A therapy chair for patients up to 175 kg needs two struts between its seat frame and the tube across its rear floor runners.

- Upper joint: the flat underside of a seat rail, 30 mm wide, running front to rear.
- Lower joint: the top face of a 30 mm square tube running across the chair. This face lies 344 mm below the upper joint and its centre 175 mm further back.
- Both neighbours are mild steel tube with 4 mm corner radii, and the joints are permanent.
- Load: up to 860 N downward on each strut. The foot is tied forward to the front legs by the runners.
- Dry rooms; coated together with the frame.
- Left and right are to be the same piece. 200 a year.

The two joints set a rake of atan(175 / 344) = 27° and a centre-line length of 386 mm. Both faces are level, so the two mitres are parallel and one piece serves both sides.

I take 25 × 25 × 1.5 square tube in mild steel, sawn and welded. Cut at 27°, it covers 25 / cos 27° = 28 mm of the 30 mm floor tube. A 30 mm tube would cover 34 mm and overhang it. Across the rail, 2.5 mm remains on each side for the weld. The floor tube is flat over only 30 - 2 × 4 = 22 mm, so the strut's front and rear walls stand over its rounded edges, up to 1.4 mm clear. The weld must fill this gap, for these two walls carry most of the bending.

Thrust hardly loads it. The severe case is a tie that gives no help, with both ends held square to their faces. Each end then bends under 860 × 0.175 / 2 = 75 N m, and 75,000 / 941 mm³ gives 80 MPa, about a third of the steel's yield.

CAD program (FreeCAD, mm):

```python
"""Rear leg, drawn along z about the middle of its centre line. In the chair, +z leans up and forward, and +x looks forward and down."""

import math
import FreeCAD as App
import Part
from FreeCAD import Vector

LEG_D = 30
CAP_SKIN = 2
RUNNER_Z = LEG_D / 2 + CAP_SKIN
FRAME_TOP = 436
TUBE = 30
TUBE_R = 4
LIGHT_WALL = 1.5
INNER = 25  # outside width of the strut's tube
REAR_LEG_RAKE = 27
FLOOR_CROSS_Z = RUNNER_Z + LEG_D / 2 + TUBE / 2
REAR_LEG_RISE = FRAME_TOP - TUBE - FLOOR_CROSS_Z - TUBE / 2


def rounded_bar(w, h, length, r):
    bar = Part.makeBox(w, h, length, Vector(-w / 2, -h / 2, -length / 2))
    corners = [e for e in bar.Edges if abs(e.CenterOfMass.z) < 1e-4]
    return bar.makeFillet(r, corners)


def square_cut_tube(w, h, wall, length, r=TUBE_R):
    outside = rounded_bar(w, h, length, r)
    bore = rounded_bar(w - 2 * wall, h - 2 * wall, length, r - wall)
    return outside.cut(bore)


REAR_LEG_L = REAR_LEG_RISE / math.cos(math.radians(REAR_LEG_RAKE))

leg = square_cut_tube(INNER, INNER, LIGHT_WALL, REAR_LEG_L + 2 * INNER)

# the space between the two raked end cuts
half = REAR_LEG_L / 2
slope = INNER * math.tan(math.radians(REAR_LEG_RAKE))
between = Part.Face(Part.makePolygon([
    Vector(-INNER, -INNER, -half - slope),
    Vector(INNER, -INNER, -half + slope),
    Vector(INNER, -INNER, half + slope),
    Vector(-INNER, -INNER, half - slope),
    Vector(-INNER, -INNER, -half - slope),
])).extrude(Vector(0, 2 * INNER, 0))

result = leg.common(between)
Part.show(result)
```
